Needed: 5,000 a year of the turning member of a lathe centre, whose 60° point supports work at up to 3,500 rpm, under 1,500 N sideways and 2,700 N of thrust. Take the front face of the first ball bearing as datum. Behind it, two Ø17 ball bearings reach to 16.1 mm, and a Ø17 thrust washer starts at 17.1, pushed by the second inner ring through a 1 mm spacer. The standing thrust washer, bore 18, covers 22.9 to 26.1; a Ø13.2 housing bore follows, its 60° mouth Ø15. Needles for a Ø9 shaft run from 50.55 to 62.55 and carry 1,550 N; the housing bore ends at 64.5. Ahead of the datum, a seal for a Ø20 shaft covers 0.95 to 7.95 mm, and a standing cap has a Ø23 bore and an open recess, Ø31.8, from 8.95 to 10.95, where coolant must be thrown off. The tip may reach 50 mm ahead, at most Ø21 over its first 28 mm.

Point, seal land and needle track all need a hard ground surface, and one steel gives all three: 100Cr6, turned soft, hardened through to 62 HRC and ground.

Diameters fall both ways from a Ø31 flange, which throws coolant off and clears the cap's recess by 0.4 mm a side. The nose is Ø18.5. The Ø20 land ends in a 20° lead-in for the seal's lip, and its end face is the shoulder that pushes the first inner ring. A relief 0.3 mm deep lets the wheel finish the journal up to that shoulder.

The ball bearings' journal is 17.01 mm for a press fit; under the thrust washer it drops to 17.00.

The stem is Ø12.5, as thick as the housing bore allows with 0.35 mm free a side. At its root, 1,550 N × 28.75 mm over 192 mm³ gives 232 MPa, so it starts with a 30° cone and a 3 mm radius.

The part in build123d (millimetres):

```python
"""Spindle. Z runs along the axis from the point towards the needles; the first ball bearing's front face, the brief's datum, is at z = 4.45."""

import math
from build123d import *

EDGE = 0.3  # edge break
POINT_ANGLE = 60  # of the point and of centre holes, DIN 332
TIP_D = 0.6
NOSE_D, NOSE_L = 18.5, 33.5  # the length counts from the cone's apex
FLANGE_D, FLANGE_CHAMFER, FLANGE_PROUD = 31, 0.7, 1
GROUND_R = 1  # fillets at the flange and the needle journal
FLANGE_T = 2.5
STEM_D, STEM_ANGLE, STEM_R = 12.5, 30, 3  # runs on to the needle bearing
UNDERCUT_L, UNDERCUT_DEPTH, UNDERCUT_R, UNDERCUT_ANGLE = 2.5, 0.3, 0.6, 15  # grinding relief DIN 509 E
CENTRE_D = 3  # centre hole for grinding
CAP_L = 6.2
CAP_GAP = 0.3  # left open, so that the cap clamps both outer rings solid against the body's shoulder
SPIGOT_L = 4.5
LEAD_L, LEAD_ANGLE = 1, 20  # lead-ins for seal and needle bearing
SPACER_T = 1
SEAL_D = 20
BEARING_D = 17
BEARING_W = 8
SHIM_T = 0.1
THRUST_W = 9
NEEDLE_D = 9
NEEDLE_W = 12
NEEDLE_Z = 55
FIT = 0.01  # ball bearings' journal over (m5)
CAP_Z = -CAP_L - CAP_GAP
APEX_Z = CAP_Z - FLANGE_PROUD - NOSE_L
FLANGE_Z = APEX_Z + NOSE_L
PAIR_Z = SPIGOT_L + BEARING_W
SHIM_Z = PAIR_Z - SHIM_T / 2
LAND_END_Z = SHIM_Z - BEARING_W
SPACER_Z = SHIM_Z + SHIM_T + BEARING_W
THRUST_Z = SPACER_Z + SPACER_T
SHOULDER_Z = THRUST_Z + THRUST_W
STEM_Z = SHOULDER_Z - THRUST_W / 3
JOURNAL_Z = NEEDLE_Z - GROUND_R
SPINDLE_END_Z = NEEDLE_Z + NEEDLE_W + LEAD_L


def tan(degrees):
    return math.tan(math.radians(degrees))


def cone_h(d, angle=POINT_ANGLE):
    return d / 2 / tan(angle / 2)


def rim(part, d, z):
    """The circular edge of that diameter at that place."""
    return [e for e in part.edges().filter_by(GeomType.CIRCLE) if abs(2 * e.radius - d) < 0.01 and abs(e.arc_center.Z - z) < 0.01]


LEAD = LEAD_L * tan(LEAD_ANGLE)
JOURNAL_D = BEARING_D + FIT
UNDERCUT_D, RAMP_Z = JOURNAL_D - 2 * UNDERCUT_DEPTH, LAND_END_Z + UNDERCUT_L - UNDERCUT_DEPTH / tan(UNDERCUT_ANGLE)
STEM_ROOT_Z = STEM_Z + (BEARING_D - STEM_D) / 2 / tan(STEM_ANGLE)
TIP_Z, NOSE_Z, FLANGE_BACK_Z = APEX_Z + cone_h(TIP_D), APEX_Z + cone_h(NOSE_D), FLANGE_Z + FLANGE_T

with BuildPart() as spindle:
    with BuildSketch(Plane.XZ):
        with BuildLine():
            Polyline((0, TIP_Z), (TIP_D / 2, TIP_Z), (NOSE_D / 2, NOSE_Z), (NOSE_D / 2, FLANGE_Z), (FLANGE_D / 2, FLANGE_Z), (FLANGE_D / 2, FLANGE_BACK_Z),
                     (SEAL_D / 2, FLANGE_BACK_Z), (SEAL_D / 2, LAND_END_Z - LEAD_L), (SEAL_D / 2 - LEAD, LAND_END_Z),
                     (UNDERCUT_D / 2, LAND_END_Z), (UNDERCUT_D / 2, RAMP_Z), (JOURNAL_D / 2, LAND_END_Z + UNDERCUT_L), (JOURNAL_D / 2, SPACER_Z),
                     (BEARING_D / 2, THRUST_Z), (BEARING_D / 2, STEM_Z),  # j6 in the thrust bearing
                     (STEM_D / 2, STEM_ROOT_Z), (STEM_D / 2, JOURNAL_Z),
                     (NEEDLE_D / 2, JOURNAL_Z), (NEEDLE_D / 2, SPINDLE_END_Z - LEAD_L),  # h6 in the needles
                     (NEEDLE_D / 2 - LEAD, SPINDLE_END_Z), (CENTRE_D / 2, SPINDLE_END_Z), (0, SPINDLE_END_Z - cone_h(CENTRE_D)), close=True)
        make_face()
    revolve(axis=Axis.Z)
    fillet(rim(spindle, NOSE_D, FLANGE_Z) + rim(spindle, SEAL_D, FLANGE_BACK_Z) + rim(spindle, NEEDLE_D, JOURNAL_Z), GROUND_R)
    fillet(rim(spindle, STEM_D, STEM_ROOT_Z), STEM_R)
    fillet(rim(spindle, UNDERCUT_D, LAND_END_Z), UNDERCUT_R)
    chamfer(rim(spindle, FLANGE_D, FLANGE_Z), FLANGE_CHAMFER)
    chamfer(rim(spindle, FLANGE_D, FLANGE_BACK_Z) + rim(spindle, STEM_D, JOURNAL_Z), EDGE)

result = spindle.part
```
